The black frame round a robot's silver chest shield, down to its waist. Heights are from the floor, depths from the waist axis.

Skin (height: half width / front): 877: 64/46; 910: 112/90; 970: 123/105; 1045: 130/112; 1120: 139/115; 1195: 156/116; 1222: 175/114; 1245: 189/111. It closes underneath round a post 76 across.

Neighbours:
- Back shell: meets you at the sides, 0 to 3 behind the axis.
- Upper chest cover: above an arc through 1206 in the middle, 1215 at 100 out and 1239 at 196 out.
- Shield, glued in. Its edge, drawn 115 ahead: lowest point 974 on a radius of 240; corners of radius 60 about (±55, 1041.5); then hollows of radius 76 about (±236, 1128); then ends of radius 24 about (±345, 1240). All sides converge on an upright line 60 behind.
- Camera scoop, glued in: 110 × 42, corners 5, middle at 935.
- Frame plate: front face 41.4 ahead, M3 clearance holes at ±80, 942, screws from behind.

Visitors will lean on it. 100 a year.

Only two screws hold this frame, but the shield is glued to it all along their common edge, so the two become one stiff panel. That lets me keep an even 3 mm wall in ABS, moulded and painted. Printing something this large a hundred times a year, with the sanding, would take too long.

The mould opens fore and aft, so the flanks, the seams and the underside all lean by 1°. The shield's opening converges backward as the shield does, and is 0.05 mm larger for glue. At the free seams I stay back by 0.3.

From the frame plate to the skin is about 48 mm at the screws. A moulded boss of that length would be thick at its root and show as a sink mark. I bridge 30 mm with bought stand-offs, and the bosses are only about 15 long.

The floor's opening is 78 across, 1 mm clear of the post all round.

The model, in CadQuery:

```python
"""Front surround. It is glued to the chest shield all along, so that the two make one panel."""

import math
import cadquery as cq

HEIGHT = 1630
WALL = 3
SEAM = 0.3
TAPPING_PILOT = 2.3
DRAFT = 1
STUD_D = 6
TAPER = math.tan(math.radians(DRAFT))  # flanks, seams and undersides of these covers lean by so much
PILLAR = 30  # length of the stand-offs behind this cover
WAIST_D = 76
FRAME_Y, FRAME_T = 38, 3.42  # the two frame plates stand on +-FRAME_Y
COVER_SCREWS = ((-80, 942), (80, 942))
WAIST_SLOT = (110, 42, 5)
WAIST_SLOT_Z = 935
CAMERA = (90, 30, 25)
TORSO = [(877, 64, -46, 50, 2.6), (884, 88, -66, 71, 2.8), (895, 103, -80, 86, 3), (910, 112, -90, 98, 3), (932, 119, -98, 107, 3), (970, 123, -105, 113, 3),
         (1045, 130, -112, 119, 3), (1120, 139, -115, 121, 3), (1165, 147, -116, 120, 2.9), (1195, 156, -116, 118, 2.8), (1222, 175, -114, 115, 2.7),
         (1245, 189, -111, 112, 2.7), (1285, 187, -101, 103, 2.8), (1320, 176, -85, 88, 3), (1342, 157, -70, 74, 2.9), (1356, 131, -60, 65, 2.6),
         (1367, 107, -53, 58, 2.4), (1378, 86, -48, 53, 2.2), (1392, 64, -43, 47, 2.1), (1407, 49, -40, 43, 2), (1426, 38, -38, 39, 2)]
YOKE_ARC = ((0, 1206), (100, 1215), (196, 1239))
SHIELD_BOTTOM, SHIELD_SIDE = (0, 1214, 240), ((55, 1041.5, 60), (236, 1128, -76), (345, 1240, 24), (330, 1290, 5))  # arcs (x, z, r) of its edge, drawn at CHEST_Y
CHEST_Y, SPINE_Y = -115, 60
SIDE_SEAM = ((0, 790), (0, 860), (2, 930), (3, 1000), (3, 1070), (2, 1140), (0, 1210), (0, 1440))  # (y, z)
FAR = 400


def belt(*wheels, grow=0):
    """Arcs and tangents counter-clockwise round circles (x, z, r); a negative r is a hollow."""
    wheels, lines = [(cq.Vector(x, 0, z), r + grow) for x, z, r in wheels], []
    for (a, ra), (b, rb) in zip(wheels, wheels[1:] + wheels[:1]):
        turn = math.atan2((b - a).z, (b - a).x) - math.acos((ra - rb) / (b - a).Length)
        out = cq.Vector(math.cos(turn), 0, math.sin(turn))
        lines.append((a + out * ra, b + out * rb))
    edges = []
    for before, line in zip(lines[-1:] + lines, lines):
        edges += [cq.Edge.makeTangentArc(before[1], before[1] - before[0], line[0]), cq.Edge.makeLine(*line)]
    return cq.Wire.assembleEdges(edges)


def curve_through(half, y):
    """A symmetric spline at y through the points (x, z) of its right half, closed by straight lines over HEIGHT."""
    points = [cq.Vector(-x, y, z) for x, z in reversed(half[1:])] + [cq.Vector(x, y, z) for x, z in half]
    whole = cq.Edge.makeSpline(points)
    spans = [cq.Edge.makeSpline([whole.positionAt(k / 5), whole.positionAt((k + 0.5) / 5), whole.positionAt((k + 1) / 5)],
                                [whole.tangentAt(k / 5), whole.tangentAt((k + 1) / 5)]) for k in range(5)]
    wide = half[-1][0]
    corners = [whole.positionAt(1), cq.Vector(wide, y, HEIGHT), cq.Vector(-wide, y, HEIGHT), whole.positionAt(0)]
    return cq.Wire.assembleEdges([*spans, *(cq.Edge.makeLine(a, b) for a, b in zip(corners, corners[1:]))])


def section(z, half, y0, y1, n):
    """The level outline at z: half to each side at y = 0, y0 to y1 deep. n: 2 is an ellipse, 6 nearly square. It has a mould's draft to both sides of y = 0."""
    edges = []
    for deep in (y1, y0):
        turns = [k * math.pi / 400 for k in range(401)]
        rise = [abs(math.sin(t)) ** (2 / n) if 0 < k < 400 else 0 for k, t in enumerate(turns)]
        fine = [((half - abs(deep) * r * TAPER) * math.copysign(abs(math.cos(t)) ** (2 / n), math.cos(t)), deep * r) for t, r in zip(turns, rise)]
        run = [0]
        for a, b in zip(fine, fine[1:]):
            run.append(run[-1] + math.dist(a, b))
        points = [fine[0]]
        for k in range(1, 14):
            s = run[-1] * k / 14
            i = next(i for i in range(400) if run[i + 1] > s)
            points.append([p + (q - p) * (s - run[i]) / (run[i + 1] - run[i]) for p, q in zip(fine[i], fine[i + 1])])
        points.append(fine[-1])
        ways = [cq.Vector(-TAPER, math.copysign(1, way * deep), 0) * (run[-1] / 14) for way in (1, -1)]
        edges.append(cq.Edge.makeSpline([cq.Vector(*p, z) for p in points], tangents=ways, parameters=list(range(15)), scale=False))
    return cq.Wire.assembleEdges(edges)


def evened(rows, step):
    """Rows at even steps, on curves that pass through the given ones and never overshoot them."""
    steps = [math.hypot(b[0] - a[0], max(abs(v - u) for u, v in zip(a[1:4], b[1:4]))) for a, b in zip(rows, rows[1:])]
    rates = [[(v - u) / h for u, v in zip(a, b)] for a, b, h in zip(rows, rows[1:], steps)]
    slopes = [rates[0], *([2 * p * q / (p + q) if p * q > 0 else 0 for p, q in zip(a, b)] for a, b in zip(rates, rates[1:])), rates[-1]]
    out, count = [], min(max(round(sum(steps) / step), 6), 44)
    for i in range(count):
        s, k = i * sum(steps) / (count - 1), 0
        while k < len(steps) - 1 and s > steps[k]:
            s, k = s - steps[k], k + 1
        t, h = s / steps[k], steps[k]
        out.append([(1 + 2 * t) * (1 - t) ** 2 * a + t * (1 - t) ** 2 * h * p + t * t * (3 - 2 * t) * b + t * t * (t - 1) * h * q
                    for a, b, p, q in zip(rows[k], rows[k + 1], slopes[k], slopes[k + 1])])
    return out


def under(z, seam):
    """What the draft takes off a cover's flat underside."""
    low, high = z + 0.05, z + 0.05 + 150 * TAPER
    return (cq.Workplane("YZ")
            .polyline([(seam - 150, z - 30), (seam + 150, z - 30), (seam + 150, high), (seam, low), (seam - 150, high)])
            .close().extrude(150, both=True))


def torso_form(inset=0):
    """The smooth solid through TORSO, or the room inside it, which runs past the open neck."""
    rows = list(TORSO)
    if inset:
        def slope(k, i):
            a, b = TORSO[max(k - 1, 0)], TORSO[min(k + 1, len(TORSO) - 1)]
            return (b[i] - a[i]) / (b[0] - a[0])
        rows = [(r[0], *(r[i] + inset * math.hypot(1, slope(k, i)) * (-1 if i % 2 else 1) for i in (1, 2, 3)), r[4]) for k, r in enumerate(TORSO)]
        rows[0] = (rows[0][0] + inset, *rows[0][1:])
        rows[-1] = (rows[-1][0] + 1, *rows[-1][1:])
    form = cq.Solid.makeLoft([section(*r) for r in evened(rows, 15)])
    return cq.Workplane(obj=form).cut(under(TORSO[0][0] + inset, 0.1))


def above_yoke_arc():
    """The room over the yoke's lower edge, which draws away from the cover toward the chest."""
    wires = [curve_through([(x, z - SEAM - abs(y) * TAPER) for x, z in YOKE_ARC], 0.1 + y) for y in (-150, 0, 150)]
    return cq.Workplane(obj=cq.Solid.makeLoft(wires, True))


def shield_outline(grow):
    return belt(SHIELD_BOTTOM, *SHIELD_SIDE, *((-x, z, r) for x, z, r in reversed(SHIELD_SIDE)), grow=grow)


def fanned(region, at=CHEST_Y, apex=SPINE_Y, ahead=10):
    """A solid through a region that is drawn at y = at. It narrows toward an upright line behind, so that its sides cut a rounded skin squarely."""
    wires = [region.transformGeometry(cq.Matrix([[(apex - y) / (apex - at), 0, 0, 0], [0, 1, 0, y], [0, 0, 1, 0]])) for y in (apex - 50, at - ahead)]
    return cq.Workplane(obj=cq.Solid.makeLoft(wires, True))


def waist_slot(grow=0):
    wide, high, r = WAIST_SLOT
    return cq.Sketch().rect(wide + 2 * grow, high + 2 * grow).vertices().fillet(r + grow)


def waist_opening():
    back = -FRAME_Y - FRAME_T - CAMERA[1] - 0.5
    return (cq.Workplane("XZ", origin=(0, back, WAIST_SLOT_Z))
            .placeSketch(waist_slot(-25 * TAPER), waist_slot(15 * TAPER).moved(cq.Location(cq.Vector(0, 0, 40))))
            .loft(ruled=True))


# The front half of the torso's skin, open at the waist
waist_hole = cq.Workplane("XY", origin=(0, 0, TORSO[0][0] - 1)).circle(WAIST_D / 2 + 1).extrude(WALL + 2.5)
front_half = (cq.Workplane("YZ")
              .polyline([*((y - SEAM, z) for y, z in SIDE_SEAM), (-200, SIDE_SEAM[-1][1]), (-200, SIDE_SEAM[0][1])])
              .close().extrude(FAR, both=True))
surround = (torso_form()
            .cut(torso_form(WALL), clean=False)
            .cut(waist_hole, clean=False)
            .intersect(front_half, clean=False))

# Room for the yoke, the chest shield and the camera's slot
for room in (above_yoke_arc(), fanned(shield_outline(0.05)), waist_opening()):
    surround = surround.cut(room, clean=False)

# Moulded bosses for the stand-offs. They end in the skin, and their holes in floor
form, floor = torso_form(WALL / 2), torso_form(WALL - 0.5)
end = -FRAME_Y - FRAME_T - PILLAR
pilot = (TAPPING_PILOT + 0.15) / 2
for x, z in COVER_SCREWS:
    stud = cq.Solid.makeCone(STUD_D / 2 + 28 * TAPER, STUD_D / 2, 28, cq.Vector(x, end - 28, z), cq.Vector(0, 1, 0))
    hole = cq.Solid.makeCone(pilot - 29 * math.tan(math.radians(0.6)), pilot, 29, cq.Vector(x, end - 28, z), cq.Vector(0, 1, 0))
    surround = (surround
                .union(cq.Workplane(obj=stud).intersect(form, clean=False), clean=False)
                .cut(cq.Workplane(obj=hole).intersect(floor, clean=False), clean=False))

result = surround
```
